The front of an underwater thruster ends in a flat, fixed hub with a turning shaft end standing out of it. A cover is wanted that smooths the flow and keeps weed and fingers off the shaft.

- Hub face: 40 mm across, with a raised centring ring 17.7 mm across and 1 mm high.
- Two blind pilot holes for 2.9 mm tapping screws, 9 mm deep, at (-10, 10) and (10, -10) mm from the axis.
- A slot for the motor's lead, 7.6 mm wide, midway between the pilot holes. It is open at the face from 8 mm off the axis out to the rim, and the lead lies 1 mm below the face. Water enters the space under the cover through it.
- Turning parts: a collar 12 mm across up to 7.1 mm from the face, and the shaft up to 8 mm.
- The space inside is flooded. Fresh and sea water to 100 m.
- The cover comes off for service of the shaft.
- 180 a year.

Nothing presses on this cover except moving water, since the inside is flooded too. Its shape matters more than its strength. I sinter it in PA12, which gives the curve, the cavity and the sunk screw holes in one go.

The outside starts at the hub's 40 mm, runs parallel to the axis there and closes over 30 mm to a small flat tip. No step meets the flow.

The bore is 18 mm. It fits the 17.7 mm ring, which centres the cone, and leaves 3 mm round the turning collar. It stays straight for 16 mm, well past the shaft's end, then tapers inside the nose.

The screws sit in 6.4 mm holes, 5 mm above the face. A 13 mm screw then reaches 8 mm into the 9 mm pilots, and its head lies below the surface.

CAD program (build123d, mm):

```python
"""Nose cone."""

from build123d import *

HUB_D = 40
NOSE_SCREWS, NOSE_SEAT, NOSE_L, NOSE_BORE = [(-10, 10), (10, -10)], 5, 30, 18
UP = (Align.CENTER, Align.CENTER, Align.MIN)
CENTRE = [(0, 0)]


def boss(d, low, high, spots=CENTRE, mode=Mode.ADD):
    with Locations(*[(x, y, low) for x, y in spots]):
        Cylinder(d / 2, high - low, align=UP, mode=mode)


def hole(d, low, high, spots=CENTRE):
    boss(d, low, high, spots, Mode.SUBTRACT)


def outline(points, radius=0, plane=Plane.XY):
    if sum(a[0] * b[1] - a[1] * b[0] for a, b in zip(points, points[1:] + points[:1])) < 0:
        points = points[::-1]
    with BuildSketch(plane) as sketch:
        Polygon(*points, align=None)
        if radius:
            fillet(sketch.vertices(), radius)
    return sketch.sketch


def profile(points):
    """Half section (radius, z) to revolve."""
    return outline(points, plane=Plane.XZ)


def ogive(base, tip):
    """Half section of a nose or tail cone."""
    with BuildSketch(Plane.XZ) as sketch:
        with BuildLine():
            Polyline((3, tip), (0, tip), (0, base), (HUB_D / 2, base))
            TangentArc((HUB_D / 2, base), (3, tip), tangent=(0, tip - base))
        make_face()
    return sketch.sketch


with BuildPart() as cone:
    revolve(ogive(0, NOSE_L), Axis.Z)
    revolve(profile([(0, 0), (NOSE_BORE / 2, 0), (NOSE_BORE / 2, 16), (0, NOSE_L - 5)]), Axis.Z, mode=Mode.SUBTRACT)
    hole(3.2, 0, NOSE_SEAT, NOSE_SCREWS)
    hole(6.4, NOSE_SEAT, NOSE_L, NOSE_SCREWS)

result = cone.part
```
